The rim joins the solid tyre of a carrier robot's driven wheel to its sealed hub motor, and must come off with a worn tyre while the hub stays shut. Along the axle from the tyre's mid-plane, the hub offers a flat face 156 mm across at +16.5 mm, a pilot of 133.96 mm standing 3.5 mm proud, and six M5 threads on a 146 mm circle; the tyre, moulded on afterwards, is 290 mm across and 26 wide. A hub cap clips into four rubber sockets on an 86 mm radius, made for 8 mm holes in a 2 mm panel, fixed parts begin 15.5 mm inboard of the mid-plane, each wheel carries 210 N plus the jolts of 20 mm sills and 12 N m of torque, and 600 a year are wanted.

A round, thin-walled dish in hundreds is work for spinning, which needs only a mandrel. I use 2 mm 5052, which forms well and is the thickness that the cap's sockets grip.

The barrel is 276 mm across and leaves 7 mm of tread under the 290 mm tyre. It starts at the tyre's inboard edge, 2.5 mm from the fixed parts. Its outboard face lies 3 mm inside the tyre's edge, so the tyre can wrap round it as a sidewall. From there the disc steps 8.5 mm outboard to the hub's face, and this step also stiffens it. The bends have 4 mm radii.

The 134.2 mm bore centres on the pilot, and six 5.5 mm holes take the screws. At 12 N m each screw sees only 12 / (6 × 0.073) = 27 N. Because the rim seats outside the closed hub, removing it opens no seal.

The part in build123d (millimetres):

```python
"""Rim."""

import math
from build123d import *

HUB_Z = 145
WHEEL_R = HUB_Z
TYRE_X = 176
TYRE_W = 26
TYRE_OUT, TYRE_IN = TYRE_X + TYRE_W / 2, TYRE_X - TYRE_W / 2
TREAD = 7
SIDEWALL = 3
RIM_T, RIM_BEND, RIM_DISH = 2, 4, (95, 103)
CAP_STUDS = 4
CAP_STUD_R = 86
SOCKET_D = 8
SHELL_MOUTH = 189.5
HUB_PCD = 146
HUB_SCREWS = 6
COVER_FLANGE_T = 3
CLOSING_ANGLES = (30, 150, 270)
RIM_AT = SHELL_MOUTH + COVER_FLANGE_T  # the rim sits outside the closed hub, on the cover's pilot
SPIGOT_D = 134
CLEAR = {3: 3.4, 4: 4.5, 5: 5.5, 6: 6.6}
UP = (Align.CENTER, Align.CENTER, Align.MIN)


def polar(r, angle):
    return r * math.cos(math.radians(angle)), r * math.sin(math.radians(angle))


def outline(*corners, on=Plane.XY):
    """A closed outline. A corner's third number rounds it, or bevels it if negative."""
    points, runs = [Vector(*c[:2]) for c in corners], []
    for k, (corner, p) in enumerate(zip(corners, points)):
        size = corner[2] if len(corner) > 2 else 0
        a, b = (points[k - 1] - p).normalized(), (points[(k + 1) % len(points)] - p).normalized()
        half = math.acos(max(-1, min(1, a.dot(b)))) / 2
        cut = size / math.tan(half) if size > 0 else -size
        crown = p + (a + b).normalized() * (size / math.sin(half) - size) if size > 0 else None
        runs.append((p + a * cut, crown, p + b * cut))
    edges = []
    for (start, crown, end), following in zip(runs, runs[1:] + runs[:1]):
        if (end - start).length > 1e-6:
            edges.append(Edge.make_line(start, end) if crown is None else Edge.make_three_point_arc(start, crown, end))
        if (following[0] - end).length > 1e-6:
            edges.append(Edge.make_line(end, following[0]))
    face = Face(Wire(edges))
    return on * (face if face.normal_at().Z > 0 else -face)


def strip(t, *corners, on=Plane.XY):
    """A bent sheet's section: one face runs through the corners (u, v, inside radius), the sheet lies to its left."""
    points = [Vector(*c[:2]) for c in corners]
    ways = [(b - a).normalized() for a, b in zip(points, points[1:])]
    near, far = [], []
    for corner, p, a, b in zip(corners, points, ways[:1] + ways, ways + ways[-1:]):
        q = p + Vector(-a.Y - b.Y, a.X + b.X) * (t / (1 + a.dot(b)))
        radii = (0, 0) if len(corner) < 3 else (corner[2] + t, corner[2]) if a.cross(b).Z > 0 else (corner[2], corner[2] + t)
        near.append((p.X, p.Y, radii[0]))
        far.append((q.X, q.Y, radii[1]))
    return outline(*near, *far[::-1], on=on)


HUB_HOLES, CLOSING_HOLES = ([polar(HUB_PCD / 2, a) for a in angles] for angles in (range(0, 360, 360 // HUB_SCREWS), CLOSING_ANGLES))
RIM_R, RIM_FACE, RIM_SEAT = WHEEL_R - TREAD, TYRE_OUT - SIDEWALL, RIM_AT + RIM_T
CAP_SPOTS = [polar(CAP_STUD_R, 360 * k / CAP_STUDS) for k in range(CAP_STUDS)]


def rim_line():
    """The rim's outboard face, from its edge to its bore."""
    return [(RIM_R, TYRE_IN - TYRE_X), (RIM_R, RIM_FACE - TYRE_X, RIM_BEND), (RIM_DISH[1], RIM_FACE - TYRE_X, RIM_BEND), (RIM_DISH[0], RIM_SEAT - TYRE_X, RIM_BEND), (SPIGOT_D / 2 + 0.1, RIM_SEAT - TYRE_X)]


with BuildPart() as rim:
    revolve(strip(RIM_T, *rim_line(), on=Plane.XZ), Axis.Z)
    for places, d in ((HUB_HOLES, CLEAR[5]), (CAP_SPOTS, SOCKET_D)):
        with Locations(*places):
            Cylinder(d / 2, TYRE_W, align=UP, mode=Mode.SUBTRACT)

result = rim.part
```
